Behind a robot's elbow, two cables turn into the hollow forearm through a small dry chamber in an iron gear case. The chamber has a round opening of 104 in the case's flat rear face, and that opening needs a lid. The fitter takes it off to guide the cables in.

From the opening's centre, the face is flat out to a radius of 116, but three things stand on it: the round neck of a motor, 100 across, with its axis 120 away; a grease nipple's boss, 22 across, at a radius of 94; and a grease plug with a 20 mm face at the same radius.

The lid keeps out dust and splashes and carries no load. Passing hoses must not catch on it.

The motor's neck sets the size. Its side comes within 70 mm of the centre, so I make the lid a plain disc of 134, which passes it with 3 to spare and laps the opening by 15 all round.

It carries nothing, so 4 mm mild steel S235 is enough, cut by laser and painted. Four countersunk M5 screws leave no heads for a hose to catch on. Their cones are 2.9 deep, which a 4 mm plate holds with 1.1 of straight hole left.

The screws stand on a 119 circle, in the middle of the lap. That leaves 5 mm of iron between each thread and the opening, and about 2 mm of lid outside each countersink. The holes are drilled and countersunk after cutting. The case's rear face stays as cast, so the lid goes on with a bead of liquid gasket, inside the screws, to keep splashes out.

The part in CadQuery (millimetres):

```python
"""Gear case lid."""

import cadquery as cq

CLEARANCE = {3: 3.4, 4: 4.5, 5: 5.5, 6: 6.6, 8: 9, 10: 11, 12: 13.5, 16: 17.5}
COUNTERSINK = 2.24           # ISO 10642 head, times the thread

LID_D, LID_THICK = 134, 4
LID_SCREW_D, LID_SCREW_CIRCLE = 5, 119

result = (
    cq.Workplane("XY")
    .circle(LID_D / 2)
    .extrude(LID_THICK)
    .faces(">Z")
    .workplane()
    .polarArray(LID_SCREW_CIRCLE / 2, 10, 360, 4)
    .cskHole(CLEARANCE[LID_SCREW_D], COUNTERSINK * LID_SCREW_D, 90)
)
```
